On a robot's ankle rods, spherical bearings tilt by up to 34°, further than their balls alone can support. This part holds the ball on its pin and carries the running surface on outward. Measured outward from the ball's centre: the sphere is 16 mm across, the ball's flat face lies at 5.5 mm, and its 8 mm bore holds a pin that ends at 2.9 mm. The pin is tapped M4 for a button-head screw with a 7.6 mm head. The surrounding race is 6 mm wide. The rod's force, up to 2.6 kN, goes through the ball into the pin; when tilted, part of the race bears on this part. It works indoors, and 240 are needed a year.

The edge of a 6 mm race lies 22° from the ball's equator, and the ball ends at 43°. Beyond 21° of tilt the race would hang over the edge. At 34° its edge reaches 8 × sin 56° = 6.6 mm from the centre, so the cap carries the sphere on to 6.8.

There its face is still 8.4 mm across, enough for the 7.6 mm screw head. Its sphere has a radius of 7.99 mm, a hair under the ball's, so that no step meets the race's lining.

A spigot of 7.98 mm centres the cap in the ball's bore. It ends 0.2 mm short of the pin, so the screw clamps the ball and not the pin's end. The hole is 4.5 mm.

All of it is round about one axis, so it is turned from bar. Stainless 303 machines well and keeps a clean running surface without plating.

The model, in OpenSCAD:

```openscad
// Ball cap. From a ball's centre: it is centred in the bore, and carries the sphere on outward.

$fn = 96;

CLEARANCE = 4.5;  // M4, ISO 273
DRAW_UP = 0.2;  // between the pin's end and the spigot, so that the screw clamps the ball
BALL_PIN_D = 8;
BALL_W = 11;
BALL_D = 16;
BALL_SEAT_L = 8.4;
BALL_FOOT_D = 12;
BALL_CAP_T = 1.3;
CHAMFER = 0.3;

BALL_JOURNAL = BALL_PIN_D - 0.02;
BALL_FACE = BALL_W / 2;
COLLAR_R = BALL_D / 2 - 0.01;
CAP_FOOT = BALL_SEAT_L - BALL_FACE + DRAW_UP;
CAP_TOP = BALL_FACE + BALL_CAP_T;

BALL_CAP_PROFILE = [
    [CLEARANCE / 2, CAP_FOOT],
    [BALL_JOURNAL / 2 - CHAMFER, CAP_FOOT],
    [BALL_JOURNAL / 2, CAP_FOOT + CHAMFER],
    [BALL_JOURNAL / 2, BALL_FACE],
    [BALL_FOOT_D / 2, BALL_FACE],
    [BALL_FOOT_D / 2, CAP_TOP],
    [CLEARANCE / 2, CAP_TOP]
];

module cap() {
    rotate_extrude()
        intersection() {
            polygon(BALL_CAP_PROFILE);
            circle(COLLAR_R);
        }
}

cap();
```
